We need the half housing that carries the works of one pole in a 600 V DC, 10 A rail-mounted breaker. A second half closes it at the seam. It lies flat and is filled from above.

Datum, mm: X from the rail's centre, Y outward with the rail's front at 5.3, Z from the seam into this half, at most 9 deep.

- **Rail:** 35 wide, lips 1 thick, earthed. A sliding clip 9.4 wide, 12.4 over its runners, takes the -X lip.
- **Panel:** window 46, shoulder 44 from the rail, length up to 95.
- **Pins:** 2 x 16, centred on the seam, at (-11, 51) for the contact carrier and (4, 61) for the toggle, which swings from 140 to 50 degrees.
- **Terminals:** X ±34, cages 7.6 wide, screws tightened to 2.5 N m. Wires enter at Y 18, 12 mm forks at Y 35.8.
- **Arc chamber:** magnet 2.6 and shield 1.2 thick, beside 7 mm strip centred on the seam.

Finger-safe, 40 °C air. 600,000 a year.

The half has to insulate, locate everything laid into it and take the terminal torque. Glass-filled, flame-retardant PA6 does all three in one moulding.

- **Tool:** it pulls across the pole with 0.5 degree draft. Openings in the ends and front lie on the seam, so they need no slides.
- **Depth:** a 1.5 mm side wall, the magnet and the shield leave 3.7 mm, just enough for half the 7 mm strip.
- **Rail and panel:** lands 35.4 mm apart locate the rail. The nose is 45 mm and the shoulder stands at 44.2 mm.
- **Pins:** 1.985 mm holes grip them and stop 0.9 mm short of the outside, so no metal shows.
- **Terminals:** ribs beside each cage stop it turning with the screw; gussets back the inner ones.
- **Seam:** tongues reaching 6 mm into the other half lengthen the surface path to the rail and behind the nose. Six rivets run in plastic tubes, four of which extend 4.8 mm as dowels.
- **Stops:** the slot's ends stop the toggle, and ribs stop the opening carrier and contact arm.

The part in build123d (millimetres):

```python
"""Base."""

from contextlib import contextmanager
from functools import cache
from math import cos, radians, sin
from build123d import *

def turned(point, angle, origin=(0, 0)):
    """A corner turned about zero and then moved to origin."""
    x, y, *radius = point
    c, s = cos(radians(angle)), sin(radians(angle))
    return (origin[0] + x * c - y * s, origin[1] + x * s + y * c, *radius)


POLE, WALL, DRAFT = 18, 1.5, 0.5
SIDE = POLE / 2
FLOOR = SIDE - WALL
END, WAIST, FOOT, NOSE = 41, 40.5, 37, 22.5  # half lengths; the nose is DIN 43880's
RAIL_SEAT, KNEE, STEP, SHOULDER, TOP = 5.3, 13.5, 22.5, 49.5, 65
RAIL_HALF, RAIL_SLOT = 17.7, 1.2  # EN 60715 rail 35 x 7.5
END_OUTSIDE = [(FOOT, 0, 1), (WAIST, KNEE), (WAIST, STEP), (END, STEP + 0.3), (END, SHOULDER, 1.2), (NOSE, SHOULDER), (NOSE, TOP, 1.2)]
END_INSIDE = [(39, KNEE), (39, STEP), (39.6, STEP + 1), (39.6, SHOULDER - WALL, 0.5), (NOSE - WALL, SHOULDER - WALL), (NOSE - WALL, TOP - WALL, 1)]
UNDERSIDE = [(-19.5, 0, 0.5), (-19.5, RAIL_SEAT, 0.8), (18.5, RAIL_SEAT), (16.2, 3), (16, 0, 0.5)]
INNER_FLOOR = [(-37, 6.1), (-21, 6.1), (-20, 7.1), (23.2, 7.1), (23.2, WALL, 0.8), (35.8, WALL, 0.8)]
RAIL_TONGUE, TONGUE_L = [(-31, 5.2), (-31, 6.1), *INNER_FLOOR[1:3], (25.4, 7.1), (25.4, 6.2), (-19.6, 6.2), (-20.6, 5.2)], 6
NOSE_TONGUE = [(-27, 47.7), (-20.1, 47.7), (-20.1, 60.7), (-21, 60.7), (-21, 48.6), (-27, 48.6)]
RIVETS = [(-19.7, 62), (19.7, 62), (19.7, 56.2), (29.5, 4.7), (-17, 11.4), (-34.8, 7.1)]
RIVET_D, RIVET_RECESS_D, RIVET_SEAT = 2, 3.8, 6.4
DOWELS, DOWEL_R, DOWEL_L = [RIVETS[0], *RIVETS[3:]], 1.9, 4.8  # these rivet tubes overlap, to locate the cover and lengthen creepage
PEG_HOLES, PEG_HOLE_D = [(13.6, 62), (35.4, 3.2), (-30.6, 7)], 1.8  # locate auxiliaries
DRUM_R, CHEEK_R, CHEEK_T, LOCK_HOLE_R = 6.3, 8.3, 2.4, 6.95
WINDOW = (-13.1, -10.5, 6)  # from, to, width
SLITS, SLIT_HALF = (53.4, 55.8), 3.7
GROOVE_AT, GROOVE_R, GROOVE_W, GROOVE_DEPTH = (32, 38.2), 2.6, 0.9, 0.6
COUPLER_SLOT, COUPLER_SLOT_W = (-60, 41), 2.5  # start and sweep about the main pin
CAGE_STOP = (29.9, 11.6, 39.2, 12.5, 0)
TERMINAL_RIBS = [CAGE_STOP, (28.7, 11.6, 30.1, 12.5, 0), (28.7, 12, 29.9, 14.4, 0), (28.7, 13, 29.9, 26.3, 3.6), (30.8, 12, 32, 34.2, 6.3),
                 (35.6, 12, 36.8, 34.2, 6.3), (38.1, 12, 39.8, 34.3, 3.6), (26.8, 30, 28, 33, 4.9), (28.3, 35.6, 29.3, 48.5, 0),
                 (28.5, 35.9, 31, 37.1, 4.6), (28.5, 41.4, 40, 42.6, 0), (28.5, 46.5, 40, 48.5, 0),
                 (25.7, 13.2, 29.9, 14.4, 0), (25.7, 13.2, 26.9, 23, 0), (25.7, 21.8, 28.2, 23, 0)]  # the last three take a comb pin 13.5 long
TERMINAL_GUSSETS = [(28, 21.8, 29, 23, 3.6), (22.5, 30, 27, 32, 4.9)]  # back the ribs that take the screw's torque from cage and plate
SOLENOID_RIBS = [(-1.7, 35, -0.6, 38.6, 3.2), (-1.7, 41.4, -0.6, 45.8, 3.2), (-1.5, 44.6, 0.9, 45.8, 3.2), (21.4, 31.5, 23, 34.7, 3.6)]
CHUTE_RIBS = [(12.2, 6.5, 13.4, 32, 4.8), (3, 30.8, 23, 32, 3.6), (3, 6.5, 23, 8.2, 3.6), (22.1, 6.5, 23.3, 31.5, 4.5), (22.1, 6.5, 23.3, 8.5, 0),
              (22.1, 30.8, 25.3, 32, 0), (24.1, 29.6, 25.3, 36, 0), (24.9, 21.8, 25.9, 30.6, 0), (-3, 8.3, 1.5, 9.5, 2), (-3, 6.5, -1.8, 8.8, 3.6)]
NUT_RIBS = [(-29.5, 5.5, -28.3, 14.4, 0), (-26.1, 5.5, -24.9, 14.4, 0), (-29, 5.5, -25.5, 8, 0)]
BASE_RIBS = [(-29, 7.8, -25.5, 13.4, 5.3), (-20.5, 52.9, -18.8, 54, 1), (-20.5, 58, -18.4, 60.6, 1), (-20.5, 55.5, -18, 56.5, 5), (23, 6.1, 25.5, 7.2, 0)]
VENTS = (7.5, 10.5)
TERMINAL_X = 34
JAW_W = 6.8
FORK_WINDOW, MOUTH, LIP_WINDOW = (34.2, 41.2, 7.2), (14.3, 22.3, 4), 27.3  # comb fork 12 wide; comb pin or 25 mm2 wire
DRIVER_D, DRIVER_NECK_D = 8.3, 7
TOGGLE_AT, TOGGLE_OFF, TOGGLE_SWING = (4, 61), 140, 90
HUB_R = 5.1
STEM_T = 3
STEM_HALF = 3
MAIN_AT = (-11, 51)
PIN_D = 2
PLAY = 0.2
TIGHT = 0.015
PIN_L = 16
CARRIER_Z = (1.8, 4.2)
HUB_Z = 5.8
LATCH_PIN_R = 10.2
LATCH_BOSS_R = 1.6
COUPLER_R = 7.4
FLAG_T = 0.9
FLAG_R = LATCH_PIN_R + LATCH_BOSS_R + FLAG_T
CARRIER_EDGES, CARRIER_STOP, CARRIER_STOP_Y = (-1.6, 2.6), (7, 1.8), 5.4
ARM_SWING = 18.5
ARM_T = 1.5
ARM_HALF = 2
ARM_STOP, ARM_OVERSWING, ARM_STOP_RIB = (-ARM_HALF - 2.4, -19.5, -ARM_HALF, -15.4), 2, (-28.5, 36, -20, 37.5, 3)
STRIP_T = 1
RUNNER_PATH = [(22, 7.7), (-6.2, 7.7), (-16.5, 23.5), (-20.6, 23.5), (-22.3, 13), (-22.3, 7.5)]
POSTS = [((-3.65, 26.6), 1.5), ((-18.1, 20.55), 2.4)]  # carry the fixed contact, the runner and the shields
SHIELD_Z, SHIELD_T = 3.55, 1.2
MAGNET = [(-18, 37, 1), (-20.5, 27.5, 1), (-12.8, 29, 2), (-13.5, 18, 3), (-2, 13.5, 4), (12, 12.5, 1), (12, 27, 1), (4, 26, 3),
          (-1, 22, 3), (-5.5, 23, 2), (-6, 28.5, 2), (-2, 32, 1), (-2, 37, 1)]
SPLITTERS = 11
SPLITTER_PITCH = 2
SPLITTER_Y = 9.5
SPLITTER_LEVELS = [SPLITTER_Y + k * SPLITTER_PITCH for k in range(SPLITTERS)]
BAFFLES = [(22.15, y + 0.1, 23.25, y + SPLITTER_PITCH - 0.1, -1) for y in SPLITTER_LEVELS[:-1]]  # in base and cover by turns: staggered vents
BIMETAL_T = 0.6
BIMETAL_X = RUNNER_PATH[-1][0] - STRIP_T / 2 - BIMETAL_T  # its back
ADJUSTER_Y = 10.6
ADJUSTER_Z = 2.4
ADJUSTER_D = 2.5
CLIP_HALF = 4.7
CLIP_Z = (0.8, 1.7, RAIL_SEAT - RAIL_SLOT)
CLIP_NOSE = -16
CLIP_RIB = (-31.7, -30.5)
TORSION_WIRE = 0.4
TORSION_R = 2.6
TORSION_LEGS = (3.8, 8)
TORSION_SEAT = TORSION_R + TORSION_WIRE / 2


@contextmanager
def prism(start, end, draft=0, mode=Mode.ADD):
    """Extrudes what is sketched inside the block from Z = start to Z = end, narrowing by draft."""
    with BuildSketch(mode=Mode.PRIVATE) as sketch:
        yield
    root = Plane((0, 0, start), z_dir=(0, 0, end - start))
    solids = extrude(Pos(Z=start) * sketch.sketch, abs(end - start), dir=root.z_dir, mode=Mode.PRIVATE).solids()
    if draft:
        solids = [solid.draft(solid.faces().filter_by(Plane.XY, reverse=True), root, draft) for solid in solids]
    add(solids, mode=mode)


def pocket(start, end, draft=0):
    return prism(start, end, draft, Mode.SUBTRACT)


def outline(corners, angle=0, origin=(0, 0)):
    corners = [turned(corner, angle, origin) for corner in corners]
    with BuildSketch(mode=Mode.PRIVATE) as shape:
        Polygon([corner[:2] for corner in corners], align=None)
        for x, y, radius in (corner for corner in corners if len(corner) == 3):
            fillet(shape.vertices().sort_by_distance((x, y, 0))[0], radius)
    face = shape.face()
    add(face if face.normal_at().Z > 0 else -face)


def grown(corners, margin, mode=Mode.ADD):
    with BuildSketch(mode=Mode.PRIVATE) as shape:
        outline(corners)
        offset(amount=margin, kind=Kind.INTERSECTION)
    add(shape.sketch, mode=mode)


def block(x0, y0, x1, y1, angle=0):
    outline([(x0, y0), (x1, y0), (x1, y1), (x0, y1)], angle)


def discs(radius, *centres, mode=Mode.ADD):
    with Locations(*centres):
        Circle(radius, mode=mode)


def band(inner, outer, start, end, centre=(0, 0)):
    """A part of a ring, between two angles."""
    with BuildLine(mode=Mode.PRIVATE) as rim:
        small, large = [CenterArc(centre, radius, start, end - start) for radius in (inner, outer)]
        Line(small @ 0, large @ 0)
        Line(small @ 1, large @ 1)
    make_face(rim.edges())


def both_ends(corners):
    return [*corners, *[(-x, *rest) for x, *rest in reversed(corners)]]


def opposite(table):
    return [(-x0, y0, -x1, y1, top) for x0, y0, x1, y1, top in table]


def ribs(table):
    for top in sorted({rib[4] for rib in table}):
        with prism(FLOOR, top, DRAFT):
            for rib in table:
                if rib[4] == top:
                    block(*rib[:4])


def cheek():
    """The guard beside the toggle, blended into the front face."""
    discs(CHEEK_R, TOGGLE_AT)
    block(TOGGLE_AT[0] - 11, TOP - 1, TOGGLE_AT[0] + 11, TOP - 0.15)
    fillet(vertices().sort_by_distance((TOGGLE_AT[0], TOP, 0))[:2], 3)


def rail_lands():
    with prism(0, 6, DRAFT):  # they locate the rail's edges
        for way in (-1, 1):
            block(way * RAIL_HALF, RAIL_SEAT - RAIL_SLOT, way * 20, RAIL_SEAT + 0.5)


@cache
def half_shell():
    """What base and cover have in common."""
    with BuildPart() as shell:
        with prism(0, SIDE, DRAFT):
            outline(both_ends(END_OUTSIDE) + UNDERSIDE)
            discs(DRUM_R, TOGGLE_AT)
        with prism(SIDE - CHEEK_T, SIDE):
            cheek()
        rail_lands()
        with pocket(0, FLOOR, DRAFT):
            outline(both_ends(END_INSIDE) + INNER_FLOOR)
            discs(HUB_R + 0.3, TOGGLE_AT)
            block(RAIL_HALF + 1.9, WALL, 22, RAIL_SEAT)  # cores out the rail hook
        ribs(TERMINAL_RIBS + TERMINAL_GUSSETS + opposite(TERMINAL_RIBS + TERMINAL_GUSSETS) + SOLENOID_RIBS + CHUTE_RIBS + NUT_RIBS)
        with prism(FLOOR, 0, DRAFT):  # tubes that insulate the rivets
            discs(RIVET_D / 2 + 1, *RIVETS)
        with prism(FLOOR, RIVET_SEAT - 0.9, 2 * DRAFT):
            discs(RIVET_RECESS_D / 2 + 0.8, *RIVETS)
            discs(PEG_HOLE_D / 2 + 0.9, *PEG_HOLES)
        with prism(FLOOR, SHIELD_Z + SHIELD_T + 0.05):  # magnet seat
            grown(MAGNET, 1.2)
            grown(MAGNET, PLAY, Mode.SUBTRACT)
        with pocket(0, SIDE):
            discs((RIVET_D + PLAY) / 2, *RIVETS)
        with pocket(FLOOR, SIDE):  # the trip coupler's slot
            with BuildLine(mode=Mode.PRIVATE):
                track = CenterArc(MAIN_AT, COUPLER_R, *COUPLER_SLOT)
            SlotArc(track, COUPLER_SLOT_W)
        with pocket(SIDE - GROOVE_DEPTH, SIDE):  # U grooves
            with Locations((END, GROOVE_AT[1]), (-END, GROOVE_AT[1])):
                SlotCenterToCenter(2 * (END - GROOVE_AT[0]), 2 * GROOVE_R)
                SlotCenterToCenter(2 * (END - GROOVE_AT[0]), 2 * (GROOVE_R - GROOVE_W), mode=Mode.SUBTRACT)
        with BuildSketch(*[Plane.XZ.offset(-GROOVE_AT[1] - edge) for edge in (GROOVE_R, GROOVE_W - GROOVE_R)]):  # they deepen at their mouths
            for way in (-1, 1):
                outline([(way * (END - 3), SIDE), (way * END, SIDE), (way * END, SIDE - 1.1)])
        extrude(amount=GROOVE_W, mode=Mode.SUBTRACT)
        with pocket(0, JAW_W / 2 + 0.1, DRAFT):  # room for the terminal's lip
            for way in (-1, 1):
                block(way * 38, MOUTH[1] - 1, way * 40.05, FORK_WINDOW[0] + 1)
        for low, high, half in (FORK_WINDOW, MOUTH):
            with pocket(0, half, DRAFT):
                for way in (-1, 1):
                    block(way * 37.8, low, way * (END + 1), high)
        with Locations(*[Pos(x, SHOULDER) * Rot(X=-90) for x in (-TERMINAL_X, TERMINAL_X)]):
            CounterBoreHole(DRIVER_NECK_D / 2, DRIVER_D / 2, 2, depth=9)
        with pocket(0, SLIT_HALF, DRAFT):
            for y in VENTS:
                block(FOOT - 1, y - 0.7, END, y + 0.7)
            for y in SLITS:
                block(-NOSE - 1, y - 0.3, -NOSE + 0.6, y + 0.3)
        with pocket(0, STEM_HALF + PLAY):  # the toggle's slot, whose ends are its stops
            off = [turned((r, STEM_T / 2), TOGGLE_OFF) for r in (12, 6.5)]
            on = [turned((r, -STEM_T / 2), TOGGLE_OFF - TOGGLE_SWING) for r in (5.6, 12)]
            outline([*on, *off, (off[1][0], 0), (on[0][0], 0)], origin=TOGGLE_AT)
        with pocket(0, CLIP_HALF + PLAY, DRAFT):  # the clip's channel
            block(-END, -1, CLIP_NOSE, CLIP_Z[2] + PLAY)
        with pocket(0, FLOOR, DRAFT):  # its groove
            block(-35.7, CLIP_Z[1] - 0.15, -21, CLIP_Z[2] + PLAY)
        ribs([(CLIP_RIB[0], CLIP_Z[1] + PLAY, CLIP_RIB[1], 5, 0), (CLIP_RIB[0], 1, CLIP_RIB[1], 3, CLIP_HALF + PLAY)])
    return shell.part


def lip_windows(half):
    with pocket(0, half, DRAFT):
        for way in (-1, 1):
            block(way * 37.8, MOUTH[1] - 1, way * (END + 1), LIP_WINDOW)


def side_holes():
    with pocket(RIVET_SEAT, SIDE):
        discs(RIVET_RECESS_D / 2, *RIVETS)
        discs(PEG_HOLE_D / 2, *PEG_HOLES)
        discs(0.6, turned((0, LOCK_HOLE_R), 0, TOGGLE_AT))  # for a locking wire


def pin_boss(centre, top, hole):
    with prism(FLOOR, top, DRAFT):
        discs(2, centre)
    with pocket(top, (PIN_L + PLAY) / 2):
        discs(hole / 2, centre)


with BuildPart() as base:
    add(half_shell())
    ribs([*BASE_RIBS, *BAFFLES[::2], ARM_STOP_RIB])
    lip_windows(MOUTH[2] - 1)
    pin_boss(TOGGLE_AT, STEM_HALF + PLAY, PIN_D - TIGHT)
    pin_boss(MAIN_AT, HUB_Z + PLAY, PIN_D - TIGHT)
    with prism(FLOOR, 0, DRAFT):  # also the opening spring's seat
        grown(NOSE_TONGUE, 0.1)
    with prism(0, -TONGUE_L, DRAFT):
        outline(RAIL_TONGUE)
        outline(NOSE_TONGUE)
    with prism(0, -DOWEL_L, DRAFT):
        discs(DOWEL_R, *DOWELS)
        discs((RIVET_D + PLAY) / 2, *DOWELS, mode=Mode.SUBTRACT)
    with prism(FLOOR, -SHIELD_Z - SHIELD_T, DRAFT):
        for centre, radius in POSTS:
            discs(radius, centre)
    with pocket(-SHIELD_Z - SHIELD_T, FLOOR, DRAFT):
        discs(1.2, POSTS[1][0])
    with prism(FLOOR, CARRIER_Z[0], DRAFT):  # takes the blow of the opening carrier
        with Locations(turned((CARRIER_EDGES[1], CARRIER_STOP_Y), 0, MAIN_AT)):
            Rectangle(*CARRIER_STOP, align=(Align.MIN, Align.CENTER))
    with prism(FLOOR, -ARM_T / 2 - PLAY, DRAFT):  # stops the opening arm short of the bimetal
        with Locations(MAIN_AT):
            block(*ARM_STOP, -ARM_SWING - ARM_OVERSWING)
    with prism(FLOOR, 5.5):  # seat of the toggle spring
        discs(1, turned((TORSION_LEGS[1] - 1.5, -TORSION_SEAT - 1), 0, TOGGLE_AT))
    with pocket(0, WINDOW[2], DRAFT):
        block(WINDOW[0], TOP - 2, WINDOW[1], TOP + 1)
    with pocket(0, WINDOW[2] + 0.4, DRAFT):  # room for the flag and its side play
        band(12, FLAG_R + 0.4, 68, 112, MAIN_AT)
    with BuildSketch(Plane.YZ.offset(-END)):  # way in to the calibration screw
        with Locations((ADJUSTER_Y, 0)):
            SlotCenterToCenter(2 * ADJUSTER_Z, ADJUSTER_D + 0.7, rotation=90)
    extrude(amount=END + BIMETAL_X, mode=Mode.SUBTRACT)
    ribs(opposite([CAGE_STOP]))
    side_holes()

result = base.part
```
